- Shaft of a servo motor with brake and encoder.
- Datum: flange face z = 0, rear positive.
- Output: 24 k6, z = -50 to 0, plain, with M8 thread.
- Bearings: 30 bore at z = 15.5 to 31.5; 20 bore at 154 to 168, then a 1 mm shim and a retaining ring.
- Seal lip on 30, near z = 10.
- Rotor core with end discs: 36 bore, z = 32.5 to 78.5, pressed on from the front.
- Brake hub: 25 bore, z = 111 to 135, a 1 mm shim each side, ring behind; 8 × 7 × 18 keys.
- Encoder at z = 173: male 1:10 taper, 9.25 at its mouth, drawn in by an M5 screw reaching z = 153.
- 700 N across at z = -25, 200 N along, 18 N m; brake 13 N m; 4500 rpm.
- 20,000 a year.

Everything has to slide on from one end or the other, so the diameters step down both ways from a 40 mm collar at z = 78.5, which stops the rotor core. C45 turns well and can be hardened under the seal lip.

Strength is not the limit. At the relief by the flange the shaft is 23.6 mm thick, and 700 N × 25 mm gives 14 MPa of bending; 18 N m adds 7 MPa of shear. Accuracy is what counts, so the 24, 30, 25 and 20 mm seats are ground between centres, each with a relief 2 mm wide for the wheel. The encoder's taper is ground true to them.

The core's seat is knurled and 0.04 mm oversize, to bite. One key could carry the brake's 13 N m, but a single keyway would unbalance the shaft, so there are two, facing each other.

The part in build123d (millimetres):

```python
"""Shaft."""

from math import radians, tan
from build123d import *

FRONT_LEN = 32
STACK_LEN = 47
HOUSING_LEN = 72
HOUSING_Z = FRONT_LEN + STACK_LEN
REAR_Z = HOUSING_Z + HOUSING_LEN
LEAD_IN = 0.5
REGISTER_LEN = 2.5
FRONT_BEARING = (30, 62, 16)
FRONT_BEARING_Z = 15.5
REAR_BEARING, REAR_SEAT = (20, 47, 14), 3  # 6204
JOURNAL_TIGHT = 0.01
REAR_BEARING_Z = REAR_Z + REAR_SEAT
HUB_RING, SHAFT_RING, RING_PLAY = (23.9, 1.2), (19, 1.2), 0.1  # DIN 471: groove, thickness
SHIM_T = 1
END_T = 3
CORE_Z = FRONT_LEN + END_T
CORE_LEN = STACK_LEN - 2 * END_T
DISC_T = 2.5
BRAKE_LEN = 28
BRAKE_GAP, ARMATURE_T, LEAF_T, HUB_FLANGE_T, HUB_LEN = 0.3, 4.7, 0.5, 4, 24
BRAKE_Z = REAR_Z - REGISTER_LEN
HUB_Z = BRAKE_Z - BRAKE_LEN - BRAKE_GAP - ARMATURE_T - LEAF_T - HUB_FLANGE_T
END_D, END_LEN, CENTRE_D, CENTRE_MOUTH = 24, 50, 8.4, 12.2
CENTRE_DEPTH, CENTRE_TAP = 6, 19
SEAT_D, SEAT_TIGHT, STOP_D, STOP_LEN, WAIST_D, HUB_D = 36, 0.04, 40, 3.5, 30, 25  # the core's seat is knurled
RELIEF, RELIEF_DEPTH = 2, 0.2  # for the grinding wheel, at each shoulder
KEY_W, KEY_H, KEY_LEN, KEY_DEPTH = 8, 7, 18, 4  # DIN 6885 A
KEY_TURNS = (90, 270)  # two keys face each other, so that their keyways balance
SHAFT_END, TAPER_D, TAPER_LEN, TAPER_TAP = 173, 9.25, 10, 22  # 1:10 encoder taper with M5 behind it
TAPER_PILOT, TAPER_MOUTH = 8.3, 10.4  # the taper runs out in a drilled hole, and begins with a 60 degree centre
SEAT_Z = FRONT_BEARING_Z + FRONT_BEARING[2]
STOP_Z = CORE_Z + CORE_LEN + DISC_T
KEY_Z = HUB_Z + HUB_LEN / 2
HUB_RING_Z, SHAFT_RING_Z = HUB_Z + HUB_LEN + SHIM_T, REAR_BEARING_Z + REAR_BEARING[2] + SHIM_T
SHAFT_GROOVES = [(HUB_RING_Z - RING_PLAY, *HUB_RING), (SHAFT_RING_Z - RING_PLAY, *SHAFT_RING)]
THREAD_PITCH = {3: 0.5, 4: 0.7, 5: 0.8, 6: 1, 8: 1.25}
TAP_DRILL = {3: 2.5, 4: 3.3, 5: 4.2, 6: 5, 8: 6.8}


def slope(angle):
    return tan(radians(angle))


def level(z):
    return Plane.XY.offset(z)


def half_section(*points):
    """A closed outline of (radius, z) points, to revolve about Z."""
    with BuildSketch(Plane.XZ) as section:
        with BuildLine():
            Polyline(*points, close=True)
        make_face()
    return section.sketch


def annulus(outside, bore, z=0):
    with BuildSketch(level(z)) as ring:
        Circle(outside / 2)
        Circle(bore / 2, mode=Mode.SUBTRACT)
    return ring.sketch


def discs(d, places=((0, 0),), z=0):
    with BuildSketch(level(z)) as spots:
        with Locations(*places):
            Circle(d / 2)
    return spots.sketch


def drill_depth(d, tap_depth):
    """A blind thread is drilled three pitches deeper than it is tapped."""
    return tap_depth + 3 * THREAD_PITCH[d]


def point_length(d):
    """Of a 140 degree drill."""
    return d / 2 * slope(20)


def drilled(d, depth):
    """A blind hole from z = 0 down."""
    with BuildPart() as hole:
        revolve(half_section((0, 0), (d / 2, 0), (d / 2, -depth), (0, -depth - point_length(d))), Axis.Z)
    return hole.part


def tapped(d, depth):
    """A blind tapped hole from z = 0 down."""
    with BuildPart() as hole:
        add(drilled(TAP_DRILL[d], drill_depth(d, depth)))
        extrude(discs(d), -depth)
    return hole.part


def from_front(places, z):
    return [Location((x, y, z), (180, 0, 0)) for x, y in places]


def bored_out(profile):
    return half_section((0, profile[0][1]), *profile, (0, profile[-1][1]))


def shaft_steps(steps, way):
    """(radius, z) along steps of (diameter, z where it starts, z where it ends), each with its lead-in."""
    return [point for d, start, end in steps for point in ((d / 2 - LEAD_IN, start), (d / 2, start + way * LEAD_IN), (d / 2, end))]


FRONT_STEPS = [(END_D + JOURNAL_TIGHT, -END_LEN, 0), (FRONT_BEARING[0] + JOURNAL_TIGHT, 0, SEAT_Z), (SEAT_D + SEAT_TIGHT, SEAT_Z, STOP_Z),
               (STOP_D, STOP_Z, STOP_Z + STOP_LEN / 2)]
REAR_STEPS = [(REAR_BEARING[0] + JOURNAL_TIGHT, SHAFT_END, REAR_BEARING_Z), (HUB_D + JOURNAL_TIGHT, REAR_BEARING_Z, HUB_Z - SHIM_T),
              (WAIST_D, HUB_Z - SHIM_T, STOP_Z + STOP_LEN), (STOP_D, STOP_Z + STOP_LEN, STOP_Z + STOP_LEN / 2)]
GROUND_STEPS = FRONT_STEPS[:2] + REAR_STEPS[:2]
KEY_SEATS = [Rot(0, 0, turn) * Pos(HUB_D / 2 - KEY_DEPTH, 0, KEY_Z) * Rot(0, 90, 0) for turn in KEY_TURNS]
TAPER = [(TAPER_D / 2, SHAFT_END), (TAPER_D / 2 - TAPER_LEN / 20, SHAFT_END - TAPER_LEN)]


def make_key():
    with BuildPart() as key:
        with BuildSketch():
            SlotOverall(KEY_LEN, KEY_W)
        extrude(amount=KEY_H)
    return key.part


with BuildPart() as shaft:
    revolve(bored_out(shaft_steps(FRONT_STEPS, 1)[:-1] + shaft_steps(REAR_STEPS, -1)[-2::-1]), Axis.Z)
    for d, start, end in GROUND_STEPS:
        extrude(annulus(d + 1, d - 2 * RELIEF_DEPTH, end), RELIEF if start > end else -RELIEF, mode=Mode.SUBTRACT)
    for z, d, thickness in SHAFT_GROOVES:
        extrude(annulus(WAIST_D, d, z), thickness + RING_PLAY, mode=Mode.SUBTRACT)
    with Locations(*KEY_SEATS):
        add(make_key(), mode=Mode.SUBTRACT)
    with Locations(*from_front([(0, 0)], -END_LEN)):
        add(tapped(8, CENTRE_TAP), mode=Mode.SUBTRACT)
        add(drilled(CENTRE_D, CENTRE_DEPTH), mode=Mode.SUBTRACT)
    revolve(half_section((0, -END_LEN), (CENTRE_MOUTH / 2, -END_LEN), (0, CENTRE_MOUTH / 2 / slope(30) - END_LEN)), Axis.Z, mode=Mode.SUBTRACT)
    with Locations((0, 0, SHAFT_END)):
        add(tapped(5, TAPER_TAP), mode=Mode.SUBTRACT)
        add(drilled(TAPER_PILOT, TAPER_LEN + RELIEF), mode=Mode.SUBTRACT)
    revolve(bored_out(TAPER), Axis.Z, mode=Mode.SUBTRACT)
    revolve(half_section((0, SHAFT_END), (TAPER_MOUTH / 2, SHAFT_END), (0, SHAFT_END - TAPER_MOUTH / 2 / slope(30))), Axis.Z, mode=Mode.SUBTRACT)

result = shaft.part
```
